- As a burette refills, air enters the titrant bottle through this part. It holds at least 8 mL of absorbent granules against moisture and carbon dioxide, and the user should see when they are spent.
- Datum: its lower end, which stands in a silicone sleeve of 7 mm bore, 12 mm long.
- At the top, a vented rubber plug closes it. The plug is 15 mm in diameter, 14.2 mm at its tip, and goes 6 mm in.
- A 2.5 mm tube rises beside it, 13 mm from axis to axis, straight up to 31 mm height, and then bends slowly away.
- Air flow: about 10 mL a minute.
- Vapours of acids and ethanol; pulled out by hand for refilling.
- 1,500 a year.

The user judges the granules by eye, and vapour from the bottle reaches them, so glass is the natural choice. I start from 17 mm borosilicate tube with a 1.2 mm wall and draw one end down on the glass lathe. Drawn just as it is, the stem's wall would thin with the diameter, to 1.2 mm x 7.2 / 17 = 0.5 mm. So the end is first gathered in the flame to about 11.7 mm diameter with a 2 mm wall, and then drawn to 7.2 mm, which leaves 1.2 mm. That needs no mould.

The wide part keeps the tube's own size. Its 14.6 mm bore squeezes the 15 mm plug by 0.4 mm. From the taper to the plug there are about 59 mm of length, and 167 mm² x 59 mm = 9.9 mL.

The stem is 7.2 mm in diameter, a push fit in the 7 mm sleeve, with a 4.8 mm way for the air. Finer granules need a wad of wool over it. The stem is 41 mm long, so the body widens only above the neighbouring tube's straight run.

Rounded shoulders keep the wall even where the glass is drawn. Rims left square from the cut are sharp enough to cut fingers, plug and sleeve. So both ends are fire-polished, inside and out, to a radius of about 0.5 mm. Annealing then takes out the stress, which matters in a piece that is pulled out by hand.

The model, in CadQuery:

```python
"""Drying tube."""

import cadquery as cq

DRYER_H = 113
DRYER_RIM = 0.5  # radius of the fire-polished ends
DRYER_OUT = [(3.6, 0, DRYER_RIM), (3.6, 41, 3), (8.5, 47, 4), (8.5, DRYER_H, DRYER_RIM)]
DRYER_IN = [(2.4, 0, DRYER_RIM), (2.4, 41.5, 4), (7.3, 47.5, 3), (7.3, DRYER_H, DRYER_RIM)]
profile = DRYER_OUT + DRYER_IN[::-1]

section = cq.Sketch().polygon([p[:2] for p in profile + profile[:1]])
for r, z, radius in [p for p in profile if len(p) == 3]:
    corner = cq.selectors.NearestToPointSelector((r, z, 0))
    section = section.reset().vertices(corner).fillet(radius)
section = section.reset()

body = cq.Workplane("XZ").placeSketch(section).revolve(360, (0, 0, 0), (0, 1, 0))

result = body
```
